Please close the lower end of an air gripper's cylinder. Zero is the centre of the gripper's mounting face, Z up, mm; nothing may stand below it.

- Body: a recess 28.4 long in X and 3.1 deep, open across the 28 width. Above it is an oval bore, 26 x 16. M2.5 threads at X ±7.4, Y ±11.4 take socket screws with heads of 4.5 x 2.5.
- Piston: its 11.5 mm round hub must come to rest at Z 3.1; its oval rim then lies at Z 5.8.
- Seal to the bore: O-ring 20 x 1.
- Air galleries end in the recess at X ±11.5, Y -9.2, with seal rings seated in the body. They need M2.5 threaded outlets downward.
- Two 4 mm switches slide in from below at X ±3, Y -11.7.

Pressure is up to 8 bar, which pushes with 289 N. Yearly need: 1,500.

The depth of the recess decides most of this part. The plate is 28 x 28 x 3 and lies 0.1 inside the mounting face. Screw heads 2.5 high must also stay inside it, so the plate is pocketed to 0.5 under them. Each screw carries 289 / 4 = 72 N. That thin flange is the weak point, and the reason for 7075-T6, milled from bar and anodised.

An oval spigot of 25.9 x 15.9 pilots in the bore and stands 2.3 high, 0.4 short of the piston's rim. Its groove is 1.35 wide and squeezes the ring by 25 %. A 12.1 mm well goes down to Z 3.1, where the hub stops. Spigot, groove and stop face are cut in one holding.

A notch 10.4 wide in the front edge lets the switches in. The two air outlets are threaded straight through the plate, so that grub screws can shut them.

CAD program (build123d, mm):

```python
"""Bottom cap; the origin lies in the plate's underside, 0.1 above the gripper's mounting face."""

from math import copysign
from build123d import *

WIDTH = 28
CORNER_R = 0.4
EDGE_BREAK = 0.2
LEAD_IN = 0.3
SENSOR_X, SENSOR_Y = 3, -11.7
BORE_LENGTH, BORE_WIDTH = 26, 16
SPIGOT_HEIGHT, SPIGOT_PLAY = 2.3, 0.1
SPIGOT_LAND = 0.4  # under the cap seal's groove
WELL_D = 12.1
CORD_SEAT_WIDTH = 1.35
CORD_SEAT_DEPTH = 0.75
GALLERY_X, GALLERY_Y = 11.5, -9.2
CAP_LENGTH, CAP_THICKNESS = 28, 3
CAP_FLANGE = 0.5
CAP_SCREW_X, CAP_SCREW_Y = 7.4, 11.4
CAP_SCREW_HOLE = 2.7
CAP_RELIEF_WIDTH = 5.2
CAP_NOTCH_R = 2.2
M2_5 = 2.5
CAP_SCREWS = [(sx * CAP_SCREW_X, sy * CAP_SCREW_Y) for sx, sy in ((1, 1), (-1, 1), (-1, -1), (1, -1))]
GALLERIES = [(s * GALLERY_X, GALLERY_Y) for s in (-1, 1)]
FLIP = Rot(180, 0, 0)
DOWN = (Align.CENTER, Align.CENTER, Align.MAX)


def below(z, places):
    """Places on a face that looks down."""
    return [Pos(x, y, z) * FLIP for x, y in places]


def face_at(piece, z):
    """The largest level face at this height."""
    return piece.faces().filter_by(Plane.XY).filter_by_position(Axis.Z, z - 0.01, z + 0.01).sort_by(SortBy.AREA)[-1]


def counterbore(d, depth):
    Cylinder(d / 2, depth, align=DOWN, mode=Mode.SUBTRACT)


def oval(grow=0):
    """The bore's outline, grown all round."""
    with BuildSketch() as outline:
        SlotOverall(BORE_LENGTH + 2 * grow, BORE_WIDTH + 2 * grow)
    return outline.sketch


def open_pocket(x, y, width):
    """A round-ended pocket about a screw, which runs out through the front or back edge, whichever is nearer."""
    with BuildSketch() as outline:
        with Locations((x, y + copysign(width / 2, y))):
            SlotCenterToCenter(width, width, rotation=90)
    return outline.sketch


def cap_blank():
    with BuildSketch() as outline:
        RectangleRounded(CAP_LENGTH, WIDTH, CORNER_R)
    return outline.sketch


def cap_notch():
    """The way in for the proximity switches."""
    with BuildSketch() as outline:
        with Locations((0, SENSOR_Y + CAP_NOTCH_R - WIDTH / 4)):
            RectangleRounded(2 * (SENSOR_X + CAP_NOTCH_R), WIDTH / 2, CAP_NOTCH_R)
    return outline.sketch


with BuildPart() as cap:
    extrude(cap_blank(), CAP_THICKNESS)
    chamfer(face_at(cap, CAP_THICKNESS).edges(), EDGE_BREAK)
    extrude(cap_notch(), CAP_THICKNESS, mode=Mode.SUBTRACT)

    # Spigot that pilots in the bore, with the groove of its seal and a well for the piston's hub
    groove, top = CAP_THICKNESS + SPIGOT_LAND, CAP_THICKNESS + SPIGOT_HEIGHT
    extrude(Pos(Z=groove) * oval(-CORD_SEAT_DEPTH), CORD_SEAT_WIDTH)
    for low, high in ((CAP_THICKNESS, groove), (groove + CORD_SEAT_WIDTH, top)):
        extrude(Pos(Z=low) * oval(-SPIGOT_PLAY / 2), high - low)
    chamfer(face_at(cap, top).edges(), LEAD_IN)
    with Locations((0, 0, top)):
        counterbore(WELL_D, SPIGOT_HEIGHT)

    # Reliefs for the screw heads
    for x, y in CAP_SCREWS:
        extrude(open_pocket(x, y, CAP_RELIEF_WIDTH), CAP_THICKNESS - CAP_FLANGE, mode=Mode.SUBTRACT)
    with Locations(below(0, CAP_SCREWS)):
        counterbore(CAP_SCREW_HOLE, CAP_THICKNESS)

    # Base air ports
    with Locations(below(0, GALLERIES)):
        counterbore(M2_5, CAP_THICKNESS)

result = cap.part
```
